Under the basket of a shopping robot, a load cell weighs the goods. This piece carries the cell across an opening in the deck through which technicians reach the electronics. Datum: the cell's middle; x along it, y across.
- Opening: x −143 to 206, y ±127. The piece must come off from above with the whole scale on it.
- Supports: M6 threads in four posts under the deck, at x −125 and 40, y ±137.
- Cell: its fixed end stands on a 3 mm spacer, which keeps the rest of it off the piece, and takes four M6 screws from below, at x −65.5 and −46.5, y ±12.5.
- Above it, a weighing deck of 418 × 343 mm, 46 mm higher, must be caught near its corners after sinking 2.5 mm; the catch needs setting. This deck has a hole of 22 mm or more over each of the four posts, for a key.
- Load: 310 N through the cell, or on any one catch.
- Other screw heads on the deck lie beyond x ±150 or beyond y ±155.
- 60 a year.

The piece is a bridge between posts 274 mm apart. With 310 N in the middle it bends with 310 × 274/4 = 21 N·m. Across the cell's screw holes about 180 mm of width is left, so 6 mm of aluminium 6061-T6 sees 21,000 / (180 × 6²/6) = 19 MPa. It is flat, so it is laser cut.

Four feet reach out to y ±150 and rest on the deck beside the opening. The same four screws hold base and deck to the posts, and undoing them from above frees the whole scale.

The catches are long M6 screws standing in tapped holes at x −120 and 125, y ±90, so each gap can be set and locked with a nut. The rear pair stand on two arms that widen toward the feet; at about 80 mm wide, an arm's root takes 310 N at 46 MPa. Between the arms the plate is cut away. All corners are rounded to 8 mm.

The model, in build123d:

```python
"""Scale base. It spans the deck's opening, and lifts off with the whole scale.

The load cell's middle lies at x = 5 here, so every x is 5 more than from the cell's middle. z = 0 is the underside.
"""

from build123d import *

PLATE_T = 6
POST_Y = 137
SHORT_POSTS, MIDDLE_POSTS, REAR_POSTS = ([(x, -POST_Y), (x, POST_Y)] for x in (-120, 45, 165))
SCALE_POSTS = SHORT_POSTS + MIDDLE_POSTS
CELL_X = 5
CELL_BOLTS = 56
CELL_PITCH = (19, 25)
FIXED_END = -1
OVERLOAD_STOPS = [(x, y) for x in (-115, 130) for y in (-90, 90)]
SCALE_BASE_EDGE = [(-134, 150), (-102, 150), (-70, 105), (-6, 105), (27, 150), (59, 150), (145, 105), (145, 70), (59, 70)]  # right half
CLEAR = {3: 3.4, 4: 4.5, 6: 6.6, 8: 9}


def grid(centre, pitch):
    return [(centre[0] + i * pitch[0] / 2, centre[1] + j * pitch[1] / 2) for i in (-1, 1) for j in (-1, 1)]


def pierce(points, d):
    with Locations(*points):
        Circle(d / 2, mode=Mode.SUBTRACT)


def cell_bolts(end):
    return grid((CELL_X + end * CELL_BOLTS, 0), CELL_PITCH)


with BuildPart() as base:
    with BuildSketch() as outline:
        Polygon(*[(x, -y) for x, y in SCALE_BASE_EDGE], *SCALE_BASE_EDGE[::-1], align=None)
        fillet(outline.vertices(), 8)
        pierce(SCALE_POSTS + cell_bolts(FIXED_END), CLEAR[6])
        pierce(OVERLOAD_STOPS, 6)
    extrude(amount=PLATE_T)

result = base.part
```
